Two identical electrodes, 4,000 a year, mesh in a vacuum to form a capacitor of 20 to 2,000 pF that must bear 5 kV peak and carry 63 A rms at 13.56 MHz. Each stands on a flat plate, the smaller one flat out to 59.4 mm diameter, round a 0.5 mm high snail made of two half circles of 9.98 and 10.58 mm radius about centres at (−0.3, 0.2) and (0.3, −0.2) mm from the axis; the second plate faces the first, turned by half a turn. The plates' faces are 22 mm apart at full capacitance and 42.5 mm at the least, and the electrodes may shift sideways by 0.04 mm.

2,000 pF within 59 mm calls for a long facing wall, so the electrode is a spiral of copper strip on edge, cut to length and wound round the snail with a spacer strip. Oxygen-free copper suits the vacuum and the braze.

The half circles go on about the snail's two centres, each 0.6 mm larger in radius. A copy turned by half a turn then runs midway between the walls.

Strip and gap share that 0.6 mm. I allow 20 kV/mm: a 0.2 mm gap would see 25, and 0.3 mm sees 17, or 19 after the shift. That leaves 0.3 mm for the strip.

32 half turns reach 29.3 mm from the axis; a 33rd would run off the smaller plate's flat. They take 1.97 m of strip and face the other electrode along 3.8 m, which gives 8.85 × 3.8/0.3 = 112 pF per mm of overlap.

At 20 mm high the overlap is 18 mm, or 2,020 pF; 19 mm would give only 1,790 pF. Fully apart, the edges stand 2.5 mm clear.

The part in CadQuery (millimetres):

```python
"""Electrode."""

import cadquery as cq

STRIP_T, STRIP_H, GAP = 0.3, 20, 0.3
SPIRAL_R, HALF_TURNS, SPIRAL_FLAT = 10, 32, 0.4
SPIRAL_STEP = STRIP_T + GAP


def half_turns(first, count):
    """Half circles about two centres, so that a copy turned by 180 degrees keeps an even gap.

    Gives the start point and the start, middle and end of each half circle.
    """
    start = (first - SPIRAL_STEP / 2, -SPIRAL_FLAT / 2)
    arcs = []
    for k in range(count):
        side = (-1) ** k
        x, y = -side * SPIRAL_STEP / 2, side * SPIRAL_FLAT / 2
        r = first + k * SPIRAL_STEP
        arcs.append(((x + side * r, y), (x, y + side * r), (x - side * r, y)))
    return start, arcs


inner_start, inner_arcs = half_turns(SPIRAL_R, HALF_TURNS)
outer_start, outer_arcs = half_turns(SPIRAL_R + STRIP_T, HALF_TURNS)

# out along the inner side of the strip, back along the outer side
spiral = cq.Workplane("XY").moveTo(*inner_start)
for first, middle, last in inner_arcs:
    spiral = spiral.lineTo(*first).threePointArc(middle, last)
for first, middle, last in reversed(outer_arcs):
    spiral = spiral.lineTo(*last).threePointArc(middle, first)
spiral = spiral.lineTo(*outer_start).close().extrude(STRIP_H)

result = spiral
```
